The vertical arm of a sprue picker dives 650 mm into a mould at about 1.2 m/s. Heights are from its lower end, y from its middle.

- Front: a size 15 profile rail from 10 to 870 mm, with M4 screws every 60 mm from 20 mm. It runs in two fixed blocks.
- The arm passes through a channel 52 mm wide.
- Below: a plate that carries the wrist, with M6 screws at y ±18.5.
- Rear: a chain bracket on M4 screws at y = 9, heights 680 and 716 mm.
- Three air tubes and a sensor lead arrive near 615 mm and leave near 45 mm, protected between. A rubber grommet lines each opening; it is made for an oval hole of 48 × 18 mm in a 4 mm wall.
- A stop clamped to the rail must not slide off the top. The setter reads its height.
- Load: 30 N fore and aft at the jaws, 948 mm below the lower block.
- Yearly need: 400.

Speed asks for a light arm, and the tubes ask for a hollow one. A 24 × 48 mm tube in 6063 gives both, at about 1.3 kg for 886 mm. As an extrusion it gets its inner details free: a rib that makes the rail's M4 threads 7 mm deep, and two ports that need only tapping for the M6 screws.

Walls are 3 mm, and 4 mm at the rear, where the bracket's screws hold. With a second moment near 41,000 mm⁴, 30 N bends the arm 30 × 948³ / (3 × 70,000 × 41,000) = 3 mm at the jaws, before the steel rail helps.

Two rounded windows in the rear wall, 48 × 18 mm, let the tubes in and out. A reamed hole at 871 mm takes a 4 mm pin that ends the stop's travel. A scale in 10 mm steps runs up one narrow side.

The model, in build123d:

```python
"""Arm."""

import math
from functools import cache
from typing import NamedTuple
from build123d import *

FRONT, REAR, NEAR, FAR, DOWN, UP = (-1, 0, 0), (1, 0, 0), (0, -1, 0), (0, 1, 0), (0, 0, -1), (0, 0, 1)
BOTH = (-1, 1)
LEAD_IN = 0.5
PITCH = {3: 0.5, 4: 0.7, 5: 0.8, 6: 1, 8: 1.25, 10: 1.5, 12: 1.75, 16: 2}
PRESS = 0.02  # interference of the end pin in its reamed hole
TICK_PITCH, TICK_ANGLE, TICK_DEPTH = 10, 120, 0.3
ARM_LENGTH = 886
ARM_T = 24
ARM_W = 48
ARM_WALL, ARM_RIB, ARM_PORT_Y = 3, (10, 7), 18.5
RAIL_PITCH = 60
RAIL_SCREW_Z = range(20, ARM_LENGTH, RAIL_PITCH)
ARM_TICKS = range(174, ARM_LENGTH - 5, TICK_PITCH)
TUBE_WAY_Y, TUBE_WAY_Z, TUBE_WAY = -5, (45, 615), (48, 18)
END_PIN_AT = (11, 871)
BRACKET_SCREWS = [(9, 680), (9, 716)]
UNDER = (Align.CENTER, Align.CENTER, Align.MAX)


def aim(at, z=UP, x=None):
    """The place at a point whose z (and x) point the given ways."""
    return Location(Plane(at, x_dir=x or (FAR if abs(z[0]) > 0.9 else REAR), z_dir=z))


def patch(x, y, radius=0, mode=Mode.ADD):
    """A rectangle between limits, in the sketch being drawn."""
    size = abs(x[1] - x[0]), abs(y[1] - y[0])
    with Locations((sum(x) / 2, sum(y) / 2)):
        RectangleRounded(*size, radius, mode=mode) if radius else Rectangle(*size, mode=mode)


def figure(*points, mode=Mode.ADD):
    """A polygon through its corners, in the sketch being drawn."""
    area = sum(a[0] * b[1] - a[1] * b[0] for a, b in zip(points, points[1:] + points[:1]))
    Polygon(*(points if area > 0 else points[::-1]), align=None, mode=mode)


def discs(points, d, mode=Mode.SUBTRACT):
    with Locations(*points):
        Circle(d / 2, mode=mode)


class Holes(NamedTuple):
    """Like holes in one face."""

    out: tuple  # the way their mouths look
    at: list
    d: float
    depth: float
    kind: str = "drill"  # drill, flat (a flat floor), sink (only that), tap, ream or bore (both with a lead-in)
    blind: bool = False
    fine: float = 0  # pitch, if not coarse
    seat: tuple = (0, 0)  # counterbore
    sink: float = 0  # countersink

    @property
    def pitch(self):
        return self.fine or PITCH[self.d]

    @property
    def mouth(self):
        return self.sink or (self.d + 2 * LEAD_IN if self.kind in ("ream", "bore") else 0)

    def places(self, lift=0):
        """Where screws sit: on the counterbore's floor, or a thickness above the mouth."""
        return [aim(p, self.out) * Pos(0, 0, lift - self.seat[1]) for p in self.at]


def drill(table):
    """Cuts a table of holes in the piece being built."""
    for h in table.values():
        with Locations(*(aim(p, h.out) for p in h.at)):
            Cylinder(h.d / 2, h.depth, align=UNDER, mode=Mode.SUBTRACT)
            if h.kind == "tap" and h.blind:
                Cylinder((h.d - h.pitch) / 2, h.depth + 2 * h.pitch, align=UNDER, mode=Mode.SUBTRACT)
            if h.seat[0]:
                Cylinder(h.seat[0] / 2, h.seat[1], align=UNDER, mode=Mode.SUBTRACT)
            if h.mouth:
                Cone(h.d / 2 - LEAD_IN, h.mouth / 2, (h.mouth - h.d) / 2 + LEAD_IN, align=UNDER, mode=Mode.SUBTRACT)


def tick_length(index, short, long):
    return short if index % 5 else long


@cache
def tick_groove(length):
    """The vee that a pointed cutter leaves along x."""
    half = TICK_DEPTH * math.tan(math.radians(TICK_ANGLE / 2))
    with BuildPart() as groove:
        with BuildSketch(Plane.YZ):
            figure((-half, 0), (half, 0), (0, -TICK_DEPTH))
        extrude(amount=length)
        for x, s in ((0, 1), (length, -1)):
            with BuildSketch(Plane.YZ.offset(x)):
                figure((0, 0), (s * half, 0), (0, -TICK_DEPTH))
            revolve(axis=Axis((x, 0, 0), UP), revolution_arc=180)
    return groove.part


def engrave(ticks, out):
    """Cuts the ticks of a scale, each from one point to another, in the face that looks that way."""
    add([aim(a, out, tuple(Vector(b) - a)) * tick_groove(math.dist(a, b)) for a, b in ticks], mode=Mode.SUBTRACT)


ARM_HOLES = {
    "rail screws": Holes(FRONT, [(-ARM_T / 2, 0, z) for z in RAIL_SCREW_Z], 4, ARM_RIB[1], "tap"),
    "bracket screws": Holes(REAR, [(ARM_T / 2, *p) for p in BRACKET_SCREWS], 4, ARM_WALL + 1, "tap"),
    "end pin": Holes(FRONT, [(-ARM_T / 2, *END_PIN_AT)], 4 - PRESS, ARM_T, "ream"),
    "plate screws": Holes(DOWN, [(0, s * ARM_PORT_Y, 0) for s in BOTH], 6, 18, "tap", True),
}
ARM_SCALE = [((-9, -ARM_W / 2, z), (tick_length(i, 4, 9), -ARM_W / 2, z)) for i, z in enumerate(ARM_TICKS)]


def arm_section():
    """A hollow section with a rib for the rail's screws and two screw ports."""
    with BuildSketch() as void:
        patch((ARM_WALL - ARM_T / 2, ARM_T / 2 - ARM_WALL - 1), (ARM_WALL - ARM_W / 2, ARM_W / 2 - ARM_WALL))
        patch((-ARM_T / 2, ARM_RIB[1] - ARM_T / 2), (-ARM_RIB[0] / 2, ARM_RIB[0] / 2), mode=Mode.SUBTRACT)
        with Locations(*((0, s * (ARM_PORT_Y + 5)) for s in BOTH)):
            SlotCenterToCenter(10, 10, rotation=90, mode=Mode.SUBTRACT)
    with BuildSketch() as section:
        RectangleRounded(ARM_T, ARM_W, 1.5)
        add(void.sketch, mode=Mode.SUBTRACT)
        discs([(0, s * ARM_PORT_Y) for s in BOTH], 5)
    return section.sketch


with BuildPart() as arm:
    extrude(arm_section(), ARM_LENGTH, dir=UP)
    with BuildSketch(Plane.YZ.offset(ARM_T / 2)), Locations(*((TUBE_WAY_Y, z) for z in TUBE_WAY_Z)):
        SlotOverall(*TUBE_WAY, rotation=90)
    extrude(amount=-ARM_WALL - 1, mode=Mode.SUBTRACT)
    drill(ARM_HOLES)
    engrave(ARM_SCALE, NEAR)

result = arm.part
```
